The top of an outdoor robot's shell must shed rain, carry two equipment rails and give access to the battery and boards below. From the robot's centre and the ground, it rests at 278.5 mm on frame sides 143 to 147 mm off centre; the 20 mm wide rails run 141 mm off centre on M4 screws at ±120 and ±360 mm, loaded with 1.1 kN in a jolt, a hatch of 250 × 348 mm closes on four 10 mm threaded bosses at ±115 and ±162 mm, and the gear below spans ±110 mm across and ±153 mm lengthwise. Welded beneath its edge from 452 mm behind to 506 mm ahead are side skirts, 246.5 mm high where they stand 212 mm out and 212 mm high where they bulge to 272 mm. The bulge is full within ±80 mm lengthwise and runs out at ±167 mm; from 455 mm ahead the skirts draw in, to 188 mm out at their front end. The nose and the tail frame are welded beneath the front and rear edges; 200 are made a year.

The skirts' top edges all lie on one slope each side, 30 degrees down from a line 154 mm off centre. One 1.5 mm DC01 sheet with two long bends therefore covers everything, and the seams lie under its edge, where rain runs past them.

The middle stays flat to just beyond the rails, whose outer sides are at 151 mm. The rails stand over the frame sides, so the sheet passes their load straight down and hardly bends.

The opening is 226 × 308 mm with 12 mm corner radii. It brings all the gear within reach and leaves the hatch a land 12 mm wide along the sides and 20 mm at the ends.

The bosses get 10.3 mm holes and are welded in. Eight 4.5 mm holes take the rails' screws. Powder coating follows the welding.

The model, in CadQuery:

```python
"""Deck."""

from math import cos, radians, sin
import cadquery as cq

BOTH = (1, -1)
CLEAR = {3: 3.4, 4: 4.5, 5: 5.5, 6: 6.6}  # clearance holes, ISO 273 medium
SKIN = 1.5
DECK_Z = 280
DECK_X, SIDE_X, BULGE_X = 154, 212, 272
SHOULDER_ANGLE = 30
BULGE_ROOT_Y, BULGE_Y = 167, 80
NOSE_Y = 506
NOSE_X = 188
CORNER_Y = 455
TAIL_Y = -452
OPENING_W, OPENING_L, OPENING_R = 226, 308, 12
KNOB_X = 115
KNOB_Y = 162
BOSS_D = 10
WELD_PLAY = 0.3
RAIL_X = 141
RAIL_SCREW_Y = (-360, -120, 120, 360)

SLOPE = radians(SHOULDER_ANGLE)


def on_shoulder(x, y):
    """A point of the plan, in the plane of the shoulder."""
    return ((x - DECK_X) / cos(SLOPE), y)


SIDE_PLAN = [(SIDE_X, TAIL_Y), (SIDE_X, -BULGE_ROOT_Y), (BULGE_X, -BULGE_Y), (BULGE_X, BULGE_Y), (SIDE_X, BULGE_ROOT_Y), (SIDE_X, CORNER_Y), (NOSE_X, NOSE_Y)]
KNOBS = [(sx * KNOB_X, sy * KNOB_Y) for sx in BOTH for sy in BOTH]
RAIL_SCREWS = [(side * RAIL_X, y) for side in BOTH for y in RAIL_SCREW_Y]

shoulder_plane = cq.Plane(
    origin=(DECK_X, 0, DECK_Z),
    xDir=(cos(SLOPE), 0, -sin(SLOPE)),
    normal=(sin(SLOPE), 0, cos(SLOPE)),
)
shoulder = (
    cq.Workplane(shoulder_plane)
    .polyline([on_shoulder(*p) for p in [(DECK_X, TAIL_Y), *SIDE_PLAN, (DECK_X, NOSE_Y)]])
    .close()
    .extrude(-SKIN)
)

# one sheet, bent at a radius of its thickness
deck = (
    cq.Workplane("XY", origin=(0, TAIL_Y, DECK_Z - SKIN))
    .box(2 * DECK_X, NOSE_Y - TAIL_Y, SKIN, centered=(True, False, False))
    .union(shoulder)
    .union(shoulder.mirror("YZ"))
)
deck = deck.edges("|Y").edges(">>Z[-2]").fillet(SKIN)
deck = deck.edges("|Y").edges(">>Z").fillet(2 * SKIN)

top = cq.Workplane("XY", origin=(0, 0, DECK_Z))
opening = top.rect(OPENING_W, OPENING_L).extrude(-SKIN).edges("|Z").fillet(OPENING_R)

result = (
    deck.cut(opening)
    .copyWorkplane(top)
    .pushPoints(KNOBS)
    .hole(BOSS_D + WELD_PLAY, SKIN)
    .pushPoints(RAIL_SCREWS)
    .hole(CLEAR[4], SKIN)
)
```
